Each side of a robot's cast wrist has a round window, 42 mm across, through which the plugs of the last drive are reached. We want a plate that covers the side face and gives a small service lid a flat seat. The plate stays on when the lid comes off.

The datum is the wrist's bend axis, seen on the side face, which lies 42 out from the wrist's centre. First number toward the hand, second along the bend axis.

- Side face corners: (−34, −30), (26, −30), (30, −22), (30, 12), (17, 25), (−24, 25), (−34, 12), rounded at 3.
- Window centre: (−3, −2.5). The lid, 42 square, has the same centre.
- M2.5 threads: for the lid at ±17.5 both ways from that centre, and for the plate at ±26 and ±5.
- As the wrist bends, the forearm's end passes 57 from the bend axis.

200 a year, indoors.

A flat piece with holes, 200 a year: laser-cut from 5052 sheet, tumbled and painted, with nothing left to machine.

The outline is that of the wrist's side face, so no edge stands out. Thickness is limited by the forearm. With 3 mm, the plate's rear edge lies 34 mm behind the bend axis and 45 out, which makes 56.4 mm of the 57 available. A 4 mm plate would reach 57.2 and strike.

The opening is 36 mm round. It lets a hand tool at the plugs and leaves the square lid at least 3 mm of seat all round.

There are eight clearance holes of 2.9 mm. Four take the plate's own screws, outside the lid. The other four let the lid's screws pass into the casting, so the lid needs no thread in thin sheet, and taking it off leaves the plate where it is.

The part in CadQuery (millimetres):

```python
"""Wrist plate."""

import cadquery as cq


def corners(u, v, at=(0, 0)):
    return [(at[0] + a * u, at[1] + b * v) for a in (1, -1) for b in (1, -1)]


CLEAR = {2: 2.4, 2.5: 2.9, 3: 3.4, 4: 4.5, 5: 5.5, 6: 6.6, 8: 9}
WRIST_REAR = -38
WRIST_FRONT = 31
WRIST_FLOOR = -31
WRIST_TOP = 26
WRIST_SIDE = [
    (WRIST_REAR + 4, WRIST_FLOOR + 1),
    (WRIST_FRONT - 5, WRIST_FLOOR + 1),
    (WRIST_FRONT - 1, -22),
    (WRIST_FRONT - 1, 12),
    (17, WRIST_TOP - 1),
    (-24, WRIST_TOP - 1),
    (WRIST_REAR + 4, 12),
]
WRIST_WINDOW = (-3, -2.5)
WRIST_PLATE_T = 3
WRIST_LID = 42
WRIST_LID_SCREWS, WRIST_PLATE_SCREWS = corners(17.5, 17.5, WRIST_WINDOW), corners(26, 5, WRIST_WINDOW)
WRIST_SCREWS = WRIST_LID_SCREWS + WRIST_PLATE_SCREWS


def make_wrist_plate():
    return (
        cq.Workplane("XY")
        .polyline(WRIST_SIDE)
        .close()
        .extrude(WRIST_PLATE_T)
        .edges("|Z")
        .fillet(3)
        .faces(">Z")
        .workplane(origin=(0, 0, 0))
        .pushPoints(WRIST_SCREWS)
        .hole(CLEAR[2.5])
        .faces(">Z")
        .workplane(origin=(0, 0, 0))
        .pushPoints([WRIST_WINDOW])
        .hole(WRIST_LID - 6)
    )


result = make_wrist_plate()
```
